The pull rod of a robot's spring balancer ends in a cast steel eye. As the coil springs are compressed they wind, and the rod must be free to turn against the eye. This piece links the eye to the swivel bearing inside the rod. Heights count from the eye's pivot, along the rod.
- Eye: its neck ends at 95, bevelled for a weld, with a stub 29.7 across that stands 15 further out.
- Bearing: angular contact, 25 x 52 x 15, from 123 to 138; its inner ring carries the pull.
- Lock nut M25x1.5, 9 wide, directly above it.
- The rod's plug surrounds everything below 123 with a bore of 46.
- Pull: 7 to 15.2 kN in every working cycle.
- 500 a year.

The weld is the place to worry about, since the pull rises and falls with each stroke. I give the lower end the section of a 38 x 4 tube: 38 outside, with a socket of 30, 20 deep, over the eye's stub. The stub centres the piece and backs the root, so the seam goes through the whole wall. On 427 mm2 the range of 8.2 kN is 19 MPa.

S355 welds without preheating at this size and is strong enough elsewhere: 15.2 kN on the thread's core of about 420 mm2 is 36 MPa.

Above the 25 mm long socket end comes a land of 32, three long, which meets only the bearing's inner ring. The 25 mm journal then carries bearing and nut and ends at 148, one above the nut. The 38 mm end has 4 mm of air all round in the plug. It is all lathe work.

CAD program (CadQuery, mm):

```python
"""Swivel shank. z = 0 is the balancer's upper pivot; the eye's pivot, from which the brief counts heights, lies at z = -995."""

import cadquery as cq

LOWER_ARM = 1280
BALANCER_RISE = 285  # the balancer's lower pivot above axis 2
LEAD_IN = 0.8

EYE_NECK = 95
LEVEL_TUBE_D = 38
LEVEL_TUBE_WALL = 4

BALANCER_LENGTH = LOWER_ARM - BALANCER_RISE
SWIVEL_SEAT = -872
SHANK_FOOT = EYE_NECK - BALANCER_LENGTH

result = (
    cq.Workplane("XY", origin=(0, 0, SHANK_FOOT))
    .circle(LEVEL_TUBE_D / 2)
    .extrude(25)
    .edges("%CIRCLE")
    .chamfer(LEAD_IN)
    .faces(">Z")
    .workplane()
    .circle(32 / 2)
    .extrude(SWIVEL_SEAT - SHANK_FOOT - 25)
    .faces(">Z")
    .edges()
    .chamfer(LEAD_IN)
    .faces(">Z")
    .workplane()
    .circle(25 / 2)
    .extrude(25)
    .faces(">Z")
    .edges()
    .chamfer(LEAD_IN)
    .faces("<Z")
    .workplane()
    .hole(LEVEL_TUBE_D - 2 * LEVEL_TUBE_WALL, 20)
)
```
